- Upright of a short ladder from a vehicle's engine deck to the roof of its water tank.
- Heights from the deck: tank roof at 863 mm, four rungs at 130, 360, 590 and 820.
- Two brackets hold it 90 mm off the tank's wall, at 220 and 630. Each is 19 mm thick and meets it over 50 mm of height.
- The two uprights stand 560 mm apart between centres, with the rungs welded between them.
- Load: 1.5 kN pulling outward at the very top, all on one upright.
- Outdoors, with wet boots and foam.
- Ten a year, from a shop that saws and welds.

Square tube gives rungs and brackets a flat face to weld to, so the ends need no shaping. I take 38.1 mm tube with a 3.2 mm wall in S355 and saw it square to 1,230 mm.

It starts 30 mm above the deck, so it never rests on covers that must lift off, and ends 397 mm above the tank's roof. The worst bending comes at the upper bracket, where 630 mm stands free: 1.5 kN x 630 mm over 4,470 mm³, the tube's rounded corners allowed for, is 211 MPa, about 60% of the yield stress.

No holes are drilled, since everything is welded on. Both ends stay open, so water that gets in runs out at the foot. The sawn edges are filed round, since hands close over the upper one.

The length above the roof is the handhold for the step on to it in wet boots, for the roof has no handle there. An upright of 860 mm would hold the rungs just as well, but would leave only 27 mm above the roof, too little to grip. At 1,230 mm the top is 670 mm above the third rung, and from the roof a climber reaches it by stooping. The way between the two uprights is 522 mm wide.

The part in CadQuery (millimetres):

```python
"""Ladder stile. Z runs up from its foot, which is 30 mm above the deck; LADDER_Z counts from the ground."""

import cadquery as cq

BOX_TUBE = 38.1
LADDER_Z = (2020, 3250)  # the top stands 397 mm above the tank's roof, as a handhold
w = BOX_TUBE
h = BOX_TUBE
wall = 3.175
length = LADDER_Z[1] - LADDER_Z[0]

bore = (
    cq.Workplane("XY")
    .rect(w - 2 * wall, h - 2 * wall)
    .extrude(length)
    .edges("|Z")
    .fillet(wall / 2)
)

result = (
    cq.Workplane("XY")
    .rect(w, h)
    .extrude(length)
    .edges("|Z")
    .fillet(1.5 * wall)
    .cut(bore)
)
```
